For transport, the two folded blades of a drone's propeller must be kept from swinging and knocking against the arm. At the place chosen, measured from the axis of the 35 mm arm tube, the blades lie side by side along it, centred about 22 mm to each side; each is 32 mm wide there and, being tilted, takes up the height from 56 to 62 mm above the axis. An 8 mm hose runs 26 mm below the axis. The user fits and removes the piece by hand before every flight, often with wet gloves, and it must not scratch blade or tube; we need 12,000 a year.

Soft foam holds without marking and weighs almost nothing. I mould it to shape in one flat piece 20 mm thick, since at this volume a simple two-part mould is paid for.

The tube hole is 34 mm, 1 mm under the tube, so the foam grips. It opens downward through a gap about 27 mm wide, narrower than the tube, which lets the holder be pushed on from above and stay there. The gap flares to about 41 mm at the bottom and leaves the hose free.

Two closed slots, 38 × 6.5 mm, slide over the blade tips. They are wider than the blades for easy entry, while their height is close to the tilted blade's, so it can hardly move. Two triangular openings between tube and slots save material.

The part in CadQuery (millimetres):

```python
"""Blade holder, drawn lying flat: the tube's axis is Z, and heights above it, such as BLADE_Z and slot_z, run along Y."""

import cadquery as cq

OUTER_D = 35
HOLDER_T = 20
BELL_TOP = 42.5
HUB_T = 5
ROOT_T = 8
WASHER_T = 1.6
PAD_H = 2
BLADE_Z = BELL_TOP + HUB_T + PAD_H + WASHER_T + ROOT_T / 2


def outline(points, radius=0):
    shape = cq.Workplane("XY").polyline(points).close().extrude(HOLDER_T)
    if radius:
        shape = shape.edges("|Z").fillet(radius)
    return shape


slot_z = BLADE_Z + 4.6
slot = (
    cq.Workplane("XY")
    .center(23, slot_z)
    .rect(38, 6.5)
    .extrude(HOLDER_T)
    .edges("|Z")
    .fillet(2)
)
window = outline([(6, 23), (27, 28), (6, 42)], 2)

holder = (
    outline([(-40, -33), (40, -33), (52, 22), (50, 79), (0, 74), (-50, 79), (-52, 22)], 9)
    .cut(cq.Workplane("XY").circle(OUTER_D / 2 - 0.5).extrude(HOLDER_T))
    .cut(outline([(-13, 0), (13, 0), (14, -18), (22, -36), (-22, -36), (-14, -18)]))
)
for opening in (slot, window):
    holder = holder.cut(opening).cut(opening.mirror("YZ"))

result = holder
```
